Grippers bolt to the last turning part of a 15 kg palletizing robot. It joins a reducer's output to a standard tool pattern.

Angles are from the tool pin; heights from the reducer's face.
- Reducer side: 68 mm face; pilot 32 mm across and 3 mm high; eight M4 threads on a 58 mm circle, 15° to each side of 0, 90, 180 and 270°; a 4 mm reamed hole, 5 mm deep, at radius 23 mm, 180°, for a diamond pin that is pressed into the flange.
- Tool side, ISO 9409-1-50-4-M6: four M6 on a 50 mm circle at 45°, 31.5 mm H7 recess, 6 mm H7 pin hole at radius 25 mm.
- Peak torque 56 N m.
- A 5 mm gauge pin must enter the rim at 0°, height 5 mm, to set zero.
- Grippers are changed often.
- 300 a year.

Two hole patterns overlap here: the reducer's screws lie just outside the tool's. The reducer's screws must therefore vanish below the tool face. I sink their heads in counterbores 7.5 mm wide and 6 mm deep, which still leaves 1.25 mm of rim outside them, below the chamfered edge.

Thickness follows from the tool threads. An M6 thread 10 mm deep needs a drilled hole of about 13.5 mm with its tip; 18 mm keeps a closed floor under it. The rim's gauge hole also passes below the tool pin's hole.

Eight M4 screws at about 4.5 kN carry the torque by friction: 8 × 4.5 kN × 0.15 × 29 mm = 157 N m, against 56. The pilot bore centres the flange and the 4 mm pin only sets its angle.

C45 keeps its threads and fits through many gripper changes, where aluminium would wear. The body is turned, with a 20 mm bore through the middle, then drilled, reamed and blackened, which hardly alters the fits.

The part in CadQuery (millimetres):

```python
"""Tool flange."""

import math
import cadquery as cq

ZERO_PIN = 5  # gauge pin that enters the rim to set zero
LEAD = 0.5  # lead-in chamfers
WAVE_PILOT = 32
WAVE_OUT_PCD = 58
PILOT = 3
FLANGE_D, FLANGE_T, FLANGE_PCD, FLANGE_RECESS, FLANGE_PIN = 68, 18, 50, 31.5, 6  # face to ISO 9409-1-50-4-M6
FLANGE_DOWEL_AT = (-23, 0)
PITCH = {3: 0.5, 4: 0.7, 5: 0.8, 6: 1, 8: 1.25, 10: 1.5, 12: 1.75}  # ISO 261, coarse
CLEAR = {3: 3.4, 4: 4.5, 5: 5.5, 6: 6.6, 8: 9, 10: 11, 12: 13.5}  # ISO 273, medium
POINT, JIG_POINT = 140, 118  # drills of mill and lathe, and of the drill press


def tan(angle):
    return math.tan(math.radians(angle))


def polar(r, angle):
    return (r * math.cos(math.radians(angle)), r * math.sin(math.radians(angle)))


def circle(pcd, count, start=0):
    return [polar(pcd / 2, start + 360 * k / count) for k in range(count)]


def turned(*points):
    """A solid of revolution about Z through (radius, z)."""
    return cq.Workplane("XZ").polyline(points).close().revolve(360, (0, 0), (0, 1))


def stepped_bore(z, way, d, floor):
    """A bore that enters at z and runs the given way to its floor, with a lead-in."""
    mouth = z - way * 0.01
    return turned((0, mouth), (d / 2 + LEAD, mouth), (d / 2, z + way * LEAD), (d / 2, floor), (0, floor))


def drill(workplane, points, *wall, point=POINT):
    """Blind holes with the given wall (radius, z) and a drill point below it."""
    r, z = wall[-1]
    tool = turned((0, 4), (wall[0][0], 4), *wall, (0, z - r / tan(point / 2))).val()
    return workplane.pushPoints(points).eachpoint(lambda loc: tool.moved(loc), True)


WAVE_OUT_BOLTS = circle(WAVE_OUT_PCD, 4, 15) + circle(WAVE_OUT_PCD, 4, -15)
TOOL_FLANGE = [(0, 0), (FLANGE_D / 2 - 1, 0), (FLANGE_D / 2, 1), (FLANGE_D / 2, FLANGE_T - 1), (FLANGE_D / 2 - 1, FLANGE_T), (0, FLANGE_T)]
FLANGE_RECESS_DEEP, FLANGE_BORE = 6, 20

top = cq.Workplane("XY", origin=(0, 0, FLANGE_T))
bottom = cq.Workplane(cq.Plane((0, 0, 0), (1, 0, 0), (0, 0, -1)))
rim = cq.Workplane("YZ", origin=(FLANGE_D / 2, 0, 5))

screw, screw_depth = 6, 10
core = screw - PITCH[screw]
core_depth = screw_depth + 2.5 * PITCH[screw]
tool_screws = drill(
    top, circle(FLANGE_PCD, 4, 45),
    (screw / 2, -screw_depth), (core / 2, -screw_depth), (core / 2, -core_depth),
)
tool_pin = drill(
    top, [(FLANGE_PCD / 2, 0)],
    (FLANGE_PIN / 2, -7), (FLANGE_PIN / 2 - 0.1, -7), (FLANGE_PIN / 2 - 0.1, -8),
)
dowel = drill(bottom, [FLANGE_DOWEL_AT], (4 / 2, -6), point=JIG_POINT)
mastering_hole = drill(rim, [(0, 0)], (ZERO_PIN / 2, -6), point=JIG_POINT)

flange = (
    turned(*TOOL_FLANGE)
    .cut(stepped_bore(FLANGE_T, -1, FLANGE_RECESS, FLANGE_T - FLANGE_RECESS_DEEP))
    .cut(stepped_bore(0, 1, WAVE_PILOT, PILOT + 0.5))
    .cut(cq.Workplane("XY").circle(FLANGE_BORE / 2).extrude(FLANGE_T))
)

# reducer screws
flange = (
    flange.faces(">Z").workplane(origin=(0, 0, FLANGE_T))
    .pushPoints(WAVE_OUT_BOLTS)
    .cboreHole(CLEAR[4], 7.5, 6)
)

result = flange.cut(tool_screws).cut(tool_pin).cut(dowel).cut(mastering_hole)
```
